Below the table of a disc sander, the lower part of the spinning disc must be covered, and its dust led into a hood. Datum: disc axis and abrasive face; "out" is away from the face, toward the user.

- The disc is 305 mm across. The table tilts to 45 degrees; then its nose stands 4.4 mm out, and its top surface, extended, meets the abrasive 20 mm below the axis. Cover the disc up to that surface.
- The hood's mouth is 86 mm below the axis. Its rim reaches 28.5 mm out and is 3 mm thick, so the opening ends 25.5 mm out. The part in front of the cover must be shut.
- A fixed rim guard has flat outer sides 161.5 mm left and right of the axis. M6 threads in them lie 56 mm below the axis, 14.5 mm behind the abrasive.
- Bracket feet run under the lower rear corners. They begin 20.5 mm behind the abrasive, and their tops are 71 mm below the axis.
- A knee may push with 100 N. It comes off to change the disc.
- 1,500 a year.

Only 4.4 mm is free between abrasive and tilted table, so the cover has to be a thin flat sheet. I use 2 mm DC01: it stands 1.5 mm from the abrasive and leaves 0.9 mm to the table's nose. It is laser cut, flanged and powder coated.

The upper edge is 23.3 mm below the axis, which puts it flush with the table's surface at 45 degrees; work sliding down meets no step. The lower edge folds outward 25 mm and shuts the front of the hood's mouth, while dust behind the sheet drops straight in.

Both sides fold back 28 mm over the rim guard and stiffen the sheet against a knee. Each has a 6.6 mm hole for its M6 bolt, so two bolts release the guard. Notches in the lower rear corners clear the bracket feet.

The sides are 324 mm apart inside, 0.5 mm clear of the rim guard on each side before paint. At 323 mm, exactly the rim guard's width, the guard would jam, as paint on the four touching faces, some 0.07 mm each, takes 0.3 mm. The bolts draw the sides in.

The model, in CadQuery:

```python
"""Lower guard. Covers the disc from the hood up to the table, and backs the gap that opens as the table tilts

The origin is on the disc axis, at the sheet's outer face, 3.5 mm out from the abrasive; y points up and z back, toward the disc.
The constants are places in the whole machine: there x runs along the disc axis, negative outward, and z points up.
"""

from math import cos, radians, tan
import cadquery as cq

THIN = 1.5
PAN = 2
AXIS_Z = 718
DISC_X = -261.5
GUARD_R = 160
GUARD_PLAY = 0.5  # on each side of the rim guard, so that painted parts don't jam
GUARD_BOLT = (-248, -56)  # x, and height from the axis, of the lower guard's bolts
FUNNEL_X = -262.5
FUNNEL_Z = 632
FUNNEL_W = 57
TABLE_GAP = 1.5
TILT = 45
DISC_TABLE = dict(length=445, width=240, half_span=190, edge=-30, drop=21, nose=(4.5, 45), screws=(-80, -195), head=62, slot=40, lock=10, pointer=63, bush=(0, 0))
DISC_PIVOT_X = DISC_X - 1 - TABLE_GAP - DISC_TABLE["edge"]

LOWER_X = DISC_X - 1 - TABLE_GAP - PAN
LOWER_TOP = DISC_TABLE["drop"] * (1 / cos(radians(TILT)) - 1) + (LOWER_X - DISC_PIVOT_X) * tan(radians(TILT))  # flush with the table at full tilt

half, low, bend, reach = GUARD_R + THIN + GUARD_PLAY + PAN, FUNNEL_Z - AXIS_Z, 2 * PAN, 28
height = LOWER_TOP - low - bend
flat = half - bend
c = cos(radians(45))

# the sheet and its two side flanges
guard = (
    cq.Workplane("XZ", origin=(0, LOWER_TOP, 0))
    .moveTo(-flat, 0)
    .lineTo(flat, 0)
    .threePointArc((flat + bend * c, bend - bend * c), (half, bend))
    .lineTo(half, reach)
    .lineTo(half - PAN, reach)
    .lineTo(half - PAN, bend)
    .threePointArc((flat + PAN * c, bend - PAN * c), (flat, PAN))
    .lineTo(-flat, PAN)
    .threePointArc((-flat - PAN * c, bend - PAN * c), (PAN - half, bend))
    .lineTo(PAN - half, reach)
    .lineTo(-half, reach)
    .lineTo(-half, bend)
    .threePointArc((-flat - bend * c, bend - bend * c), (-flat, 0))
    .close()
    .extrude(height)
)

# shuts the hood's mouth
root, drop = low + bend, PAN - (LOWER_X - FUNNEL_X + FUNNEL_W / 2)
lip = (
    cq.Workplane("YZ")
    .moveTo(root, 0)
    .lineTo(root, PAN)
    .threePointArc((root - bend * c, PAN - bend + bend * c), (low, PAN - bend))
    .lineTo(low, drop)
    .lineTo(low + PAN, drop)
    .lineTo(low + PAN, PAN - bend)
    .threePointArc((root - PAN * c, PAN - bend + PAN * c), (root, 0))
    .close()
    .extrude(flat, both=True)
)
guard = guard.union(lip)

# clears the brackets' feet
feet = cq.Workplane("XY").box(2 * half, 34, 10).edges("|X").fillet(2).translate((0, low, reach))
guard = guard.cut(feet)

bolts = (
    cq.Workplane("YZ")
    .center(GUARD_BOLT[1], GUARD_BOLT[0] - LOWER_X)
    .circle(6.6 / 2)
    .extrude(half, both=True)
)
result = guard.cut(bolts)
```
